A drone's landing leg would fold outward on touchdown if nothing tied it to the boom above. This tie is what we need, 400 a year.

The datum is the centre of the knuckle at the leg's top; "up" is along the leg rod's line.

- The tie can enter the knuckle from its top, 7 mm up, and go down to the rod's end at 2 mm.
- On the boom sit two ears, centred over the knuckle, with outer faces 14 mm apart. A cross hole runs through both, 45.6 mm up and square to the rod.
- The ears are bonded on first. The tie then goes in from the side, and the knuckle is pushed up onto it.
- Pull: 18 N, when the aircraft lands on one leg.
- Outdoors, with wet grass and mud.

The pull is small and both ends are holes, so one bent wire replaces a link and two pins. I choose 2.5 mm stainless spring wire, which needs no coating and springs back after a hard landing.

The lower end stands straight in the knuckle, 5 mm deep, and is bonded there. The upper end is a hook that slides sideways through both ears and passes the far one by 1 mm.

To enter from the side, the wire has to step out beside the ears. The bends have a 5 mm radius, and the hook must be straight before it meets the first ear at 7 mm. So the wire runs 13 mm off the centre line, and the bend ends at 8 mm.

That step bends the wire: 18 N x 13 mm gives about 155 MPa, far below what spring wire stands. All bends lie in one plane, so it is made flat.

The model, in CadQuery:

```python
"""Leg stay."""

import math
import cadquery as cq

LEG_ANGLE = 32
BRACKET_LENGTH = 73
SOCKET_TOP = 2
STAY_D, STAY_BEND_R, STAY_SIDE, STAY_KINKS, STAY_TAIL = 2.5, 5, 13, (26, 36), 8
STAY_TOP = BRACKET_LENGTH * math.tan(math.radians(LEG_ANGLE))
STAY_PATH = [(0, SOCKET_TOP), (0, STAY_KINKS[0]), (STAY_SIDE, STAY_KINKS[1]), (STAY_SIDE, STAY_TOP), (-STAY_TAIL, STAY_TOP)]

path = cq.Wire.makePolygon([cq.Vector(x, 0, z) for x, z in STAY_PATH]).fillet(STAY_BEND_R)

result = cq.Workplane("XY", origin=(0, 0, SOCKET_TOP)).circle(STAY_D / 2).sweep(path)
```
